Cover wanted for the rear of an operator panel. It keeps dust and fingers off the wiring and comes off for service. It bears no load but hangs on a swinging arm, so keep it light.

From the centre of the opening:
- Opening: 310 mm wide, 280 mm high, in a flat frame whose members are 50 mm wide.
- Threaded inserts, M4 and flush with the frame: x = ±165 mm, z = ±90 mm.
- Other screw heads, 7.6 mm across, stand on the same face at x = ±147 mm, z = ±165 mm and at x = ±180 mm, z = ±132 mm. They hold the frame together and must stay accessible.

Indoor workshop. One per machine, 60 machines a year.

With no load to carry, a flat sheet is enough: 5052-H32 aluminium, 2 mm thick, laser cut. At 344 × 314 mm it weighs about 0.6 kg.

The overlap has limits on both sides. The inserts lie 10 mm outside the opening and need some sheet beyond them, while the frame's own screw heads begin about 21 mm outside it. A lap of 17 mm all round leaves 7 mm from hole centre to edge and about 4 mm to the nearest heads, so the frame's screws can be tightened with the cover on.

Four 4.5 mm holes take M4 button-head screws. The sheet lies on the frame along its whole edge, so it needs no folds. The corners are rounded to 5 mm, as hands reach round the panel to turn it.

The model, in OpenSCAD:

```openscad
// Pendant back.

$fn = 96;

CLEAR_4 = 4.5;
SKIN = 2;
PENDANT_W = 410;
PENDANT_H = 380;
FRAME = 50;
OPENING_W = PENDANT_W - 2 * FRAME;
OPENING_H = PENDANT_H - 2 * FRAME;
REAR_LAP = 17;
REAR_SCREW_X = 165;
REAR_SCREW_Z = 90;
CORNER_R = 5;
eps = 0.01;

module rectangle_rounded(w, h, r) {
    offset(r = r)
        square([w - 2 * r, h - 2 * r], center = true);
}

// Holes through the skin, along y
module rear_screws(d, depth) {
    for (x = [-REAR_SCREW_X, REAR_SCREW_X], z = [-REAR_SCREW_Z, REAR_SCREW_Z])
        translate([x, -eps, z])
            rotate([-90, 0, 0])
                cylinder(d = d, h = depth + 2 * eps);
}

difference() {
    translate([0, SKIN, 0])
        rotate([90, 0, 0])
            linear_extrude(height = SKIN)
                rectangle_rounded(OPENING_W + 2 * REAR_LAP, OPENING_H + 2 * REAR_LAP, CORNER_R);
    rear_screws(CLEAR_4, SKIN);
}
```
